A soft tip is needed on a brass needle, to close a 1.2 mm petrol inlet drilled in a flat aluminium floor. The needle's end is 2.3 mm across and stops 1.0 mm above the floor; it has a central blind hole, 1.3 mm across and 1.5 mm deep, with a drill point beyond. Only 0.13 N presses the needle down, yet the valve must hold 50 kPa and open cleanly after months shut. It works in petrol with oil and up to 10 % ethanol, at −10 to 70 °C. The yearly number is 100,000.

With 0.13 N available, the seal has to be a narrow line on soft material. Pressure of 50 kPa on the 1.13 mm² inlet pushes back with 0.06 N, less than half the closing force.

A cone gives that line and centres itself in the hole. It narrows from 2.24 mm at the needle to 0.74 mm at the point, over 1.5 mm. At floor level it is 1.24 mm across, so it meets the edge of the inlet with slight squeeze, and the last 0.5 mm enters the hole.

Fluororubber is chosen for petrol with ethanol. It is moulded and bonded straight onto the needle, and its stem fills the blind hole, so there is no tiny loose piece to fit. The mould parts behind the cone, which keeps flash off the sealing line. Sticking after storage and sealing in the cold are to be tested.

CAD program (CadQuery, mm):

```python
"""Needle tip. The rubber cone that shuts the inlet seat; z = 0 is the needle's end."""

import cadquery as cq

SEAT_D = 1.2

TIP_L, TIP_TO_SEAT, TIP_STEM_D, TIP_STEM_L = 1.5, 1, 1.3, 1.5
TIP_STEM = [(TIP_STEM_D / 2, 0), (TIP_STEM_D / 2, TIP_STEM_L), (0, TIP_STEM_L + 0.3 * TIP_STEM_D)]

r = SEAT_D / 2 + 0.02

result = (
    cq.Workplane("XZ")
    .polyline([(0, -TIP_L), (r - (TIP_L - TIP_TO_SEAT) / 2, -TIP_L), (r + TIP_TO_SEAT / 2, 0), *TIP_STEM])
    .close()
    .revolve(360, (0, 0, 0), (0, 1, 0))
)
```
